In a wafer dryer's cage, a 152.5 mm high cassette slides on two of these rods and under two more that are turned over, which makes 160 a year. The rods run 220 mm from an 8 mm rear plate with 8.1 mm holes to the back of a front ring, and a welded hoop backs them from 125 to 135 mm in front of the plate. As x/y in mm from the axis, the lower pair is centred at ±60/−113 and carries the cassette at y −108; the upper pair is centred at ±112/50.5 and must leave 1 mm above the flanges. The 203 mm long cassette has to stop 6 mm in front of the plate, the axis falls 10° toward that stop, and at 2,800 rpm the load presses on the lower pair with 3.1 kN.

One shape serves both pairs. A flat 5 mm from the rod's centre gives the lower rods their track at y −108 and, turned over, the upper ones theirs at y 45.5. The pocket is then 153.5 mm high, 1 mm more than the cassette.

The flat is 9.8 mm wide and stops 6 mm short of the plate. The full round left there forms a collar 2 mm high, and the cassette comes to rest against it.

A lower rod carries 3,100 / 2 / 203 = 7.6 N/mm from the load and about 12.3 N/mm from its own mass. Built in over the 125 mm to the hoop, that makes 20 × 125² / 12 = 26 N m, or 121 MPa in the flattened section. 316L stands that, and it welds to the cage.

The rod is sawn from 14 mm bright bar. An 8 mm tenon places it in the plate. The front end is plain and butts on the ring, so no hole weakens the ring beside its opening.

CAD program (CadQuery, mm):

```python
"""Foot rod."""

import cadquery as cq

ROTOR_T = 8
CAGE_L = 220
ROD_D = 14
TENON = 8
FOOT_FLAT = 5
FOOT_COLLAR = 6  # the cassette stops against it

rod = cq.Workplane("XY").circle(ROD_D / 2).extrude(CAGE_L)
tenon = (
    cq.Workplane("XY")
    .circle(TENON / 2)
    .extrude(1 - ROTOR_T)
    .faces("<Z")
    .edges()
    .chamfer(0.5)
)

# the cassette slides on this flat
flat = cq.Workplane("XY", origin=(0, FOOT_FLAT, FOOT_COLLAR)).box(
    2 * ROD_D, ROD_D - FOOT_FLAT, CAGE_L - FOOT_COLLAR, centered=(True, False, False)
)

result = rod.union(tenon).cut(flat)
```
